Design the gear on the servo motor that turns a robot's column. Distances run along the shaft from the motor's mounting face.

- Motor shaft: 32 mm, from a 38 mm shoulder at 4 to its end at 58, with a 10 mm wide key from 14 to 54 and an M12 thread in its end.
- Mating gear: module 2.5, 108 teeth, 20 degrees, from 46 to 71, on an axis 165 mm away.
- Torque 26 N m rated and about 65 N m at the peak, in both directions. Speed up to 5,130 rpm, in oil.
- The motor is lowered in with the gear on it, through a hole that clears 70 mm.
- The motor's bearings must not be hammered or pressed against when the gear is fitted.
- 1,500 a year.

Module and centre distance settle the teeth: 2 × 165 / 2.5 − 108 = 24. The tip is 65 mm, which passes the hole. The teeth run from 42 to 72, so they cover the mating gear with a little over at each end.

At 5,130 rpm the pitch line moves at 16 m/s, so I want accurate flanks. I turn the blank from tempered 42CrMo4, hob the teeth last and have them gas nitrided, which doesn't distort them as a quench would.

The 32.04 bore slides onto the keyed shaft by hand, so no force reaches the bearings. It ends at 59, 1 mm beyond the shaft. A washer in the 40 mm counterbore therefore bears on the gear, not on the shaft, and an M12 screw clamps the gear against the shoulder. The tooth roots lie at 53.75 mm, so 6.9 mm of steel remains over the counterbore. Behind the teeth a plain 48 mm hub reaches back to the shoulder.

CAD program (CadQuery, mm):

```python
"""A1 pinion."""

import math
import cadquery as cq


def polar(radius, angle, x=0, y=0):
    return x + radius * math.cos(math.radians(angle)), y + radius * math.sin(math.radians(angle))


def stepped(start, *steps, lead=0.5, bore=False):
    """(radius, z) along a shaft or bore of steps (diameter, end), with a lead-in on each outer corner."""
    way, points = -1 if bore else 1, []
    for k, (d, end) in enumerate(steps):
        first, last = (not 0 <= n < len(steps) or way * (d - steps[n][0]) > 2 * lead + 0.2 for n in (k - 1, k + 1))
        points += [(d / 2 - way * lead, start), (d / 2, start + lead)] if first else [(d / 2, start)]
        points += [(d / 2, end - lead), (d / 2 - way * lead, end)] if last else [(d / 2, end)]
        start = end
    return points


TIGHT = 0.02
MOTOR_SHAFT, MOTOR_REACH = 32, 58
MOTOR_SPIGOT = 4
KEY_WIDTH, KEY_RISE = 10, 3.3
MODULE, TEETH, Z0, Z1 = 2.5, 24, 42, 72
A1_PINION_BORE, A1_PINION_STEP = MOTOR_SHAFT + 2 * TIGHT, MOTOR_REACH + 1
BACKLASH = 0.05


def flank(module, count, backlash):
    """(radius, half angle) up one flank of a 20 degree involute tooth."""
    pitch_r, pressure = module * count / 2, math.radians(20)
    base, root, tip = pitch_r * math.cos(pressure), pitch_r - 1.25 * module, pitch_r + module
    half = (math.pi * module / 2 - backlash) / 2 / pitch_r + math.tan(pressure) - pressure
    radii = [base + (tip - base) * share for share in (0, 0.15, 0.4, 0.7, 1)]
    points = [(r, math.degrees(half - math.tan(math.acos(min(1, base / r))) + math.acos(min(1, base / r)))) for r in radii]
    return [(root, points[0][1])] + points


# turned blank
outside = stepped(MOTOR_SPIGOT, (48, Z0), (65, Z1))
inside = stepped(MOTOR_SPIGOT, (A1_PINION_BORE, A1_PINION_STEP), (40, Z1), bore=True)
pinion = cq.Workplane("XZ").polyline(outside + inside[::-1]).close().revolve(360, (0, 0, 0), (0, 1, 0))

# gaps between the teeth
side = [(r, 180 / TEETH - half) for r, half in flank(MODULE, TEETH, BACKLASH)]
upper, lower = ([polar(r, way * a) for r, a in side] for way in (1, -1))
gap = (
    cq.Workplane("XY", origin=(0, 0, Z0))
    .moveTo(*lower[0])
    .lineTo(*upper[0])
    .lineTo(*upper[1])
    .spline(upper[2:], includeCurrent=True)
    .lineTo(side[-1][0] + MODULE, 0)
    .lineTo(*lower[-1])
    .spline(lower[-2:0:-1], includeCurrent=True)
    .close()
    .extrude(Z1 - Z0)
    .val()
)
gaps = cq.Workplane("XY").polarArray(0, 180 / TEETH, 360, TEETH).eachpoint(lambda loc: gap.moved(loc))
pinion = pinion.cut(gaps)

# keyway
keyway = cq.Workplane("XY").box(A1_PINION_BORE / 2 + KEY_RISE, KEY_WIDTH, Z1, centered=(False, True, False))
result = pinion.cut(keyway)
```
